Four of these posts stand in each of two hospital carts and tie the base plate to the top plate. Take the base plate's upper face as zero: the top plate's underside is at 782 mm. The posts stand on a rectangle of 480 × 300 mm in one cart and 430 × 300 mm in the other. Shelves and a cover plate must pass down over the posts from above, to heights between 221 and 687 mm, and are joined to them there; their openings will be cut to suit your section. In the worst case someone pushes the top plate sideways with 250 N, shared by four posts held firmly at both ends. The top may then sway 0.5 mm at most. One post also carries up to 620 N downward from the robot above. Indoors, painted with the frame. We need 1,200 a year.

Sway decides the section, since 620 N on about 214 mm² is only 3 MPa. I take 30 × 30 × 2 square tube in mild steel S235, which welds readily to the plates. Its second moment is about 27,200 mm⁴. Each post takes 62.5 N, so the top moves 62.5 × 782³ / (12 × 210,000 × 27,200) = 0.44 mm. A 20 × 20 × 2 tube has less than a third of that stiffness and would sway over 1.5 mm.

The post is a plain length, sawn square at 782 mm, with no holes or brackets. Nothing then stops the shelves as they slide down, and one piece serves both carts at any shelf height. The flat sides give each plate a straight edge to be welded along. The corners keep the tube's own radii, 4 mm outside and 2 mm inside.

The model, in build123d:

```python
"""Upright."""

import math
from build123d import *

Z = Vector(0, 0, 1)
ADD = Mode.ADD
CUT = Mode.SUBTRACT


def outline(points, inset=0):
    """A face through (x, y) or (x, y, corner radius), counter-clockwise, moved in by inset."""
    spots, runs = [Vector(p[0], p[1]) for p in points], []
    for k, spot in enumerate(spots):
        a, b = (spot - spots[k - 1]).normalized(), (spots[(k + 1) % len(spots)] - spot).normalized()
        turn = math.atan2(a.cross(b).Z, a.dot(b))
        side, inward = math.copysign(1, turn), Z.cross(a + b).normalized()
        spot += inward * (inset / math.cos(turn / 2))
        r = max(points[k][2] - side * inset, 0) if len(points[k]) > 2 and points[k][2] else 0
        reach = r * math.tan(abs(turn) / 2)
        runs.append((spot - a * reach, spot + inward * (side * r * (1 / math.cos(turn / 2) - 1)), spot + b * reach, r))
    edges = []
    for before, (start, middle, end, r) in zip(runs[-1:] + runs, runs):
        edges += [Edge.make_line(before[2], start)] if (start - before[2]).length > 1e-6 else []
        edges += [Edge.make_three_point_arc(start, middle, end)] if r else []
    return Face(Wire(edges))


def oblong(x0, x1, y0, y1, r=0):
    return [(x0, y0, r), (x1, y0, r), (x1, y1, r), (x0, y1, r)]


def slab(face, start, end, mode=ADD, plane=Plane.XY):
    """Extrudes a sketch between two heights over its plane."""
    extrude(plane.offset(start) * face, end - start, dir=plane.z_dir, mode=mode)


def block(x0, x1, y0, y1, z0, z1, r=0, mode=ADD):
    slab(outline(oblong(x0, x1, y0, y1, r)), z0, z1, mode)


BASE_Z = 209
BASE_THICK = 10
TOP_Z = 1001
UPRIGHT = 30
UPRIGHT_WALL = 2
FLOOR = BASE_Z + BASE_THICK

half = UPRIGHT / 2
with BuildPart() as part:
    block(-half, half, -half, half, 0, TOP_Z - FLOOR, 2 * UPRIGHT_WALL)
    block(UPRIGHT_WALL - half, half - UPRIGHT_WALL, UPRIGHT_WALL - half, half - UPRIGHT_WALL, 0, TOP_Z - FLOOR, UPRIGHT_WALL, CUT)

result = part.part
```
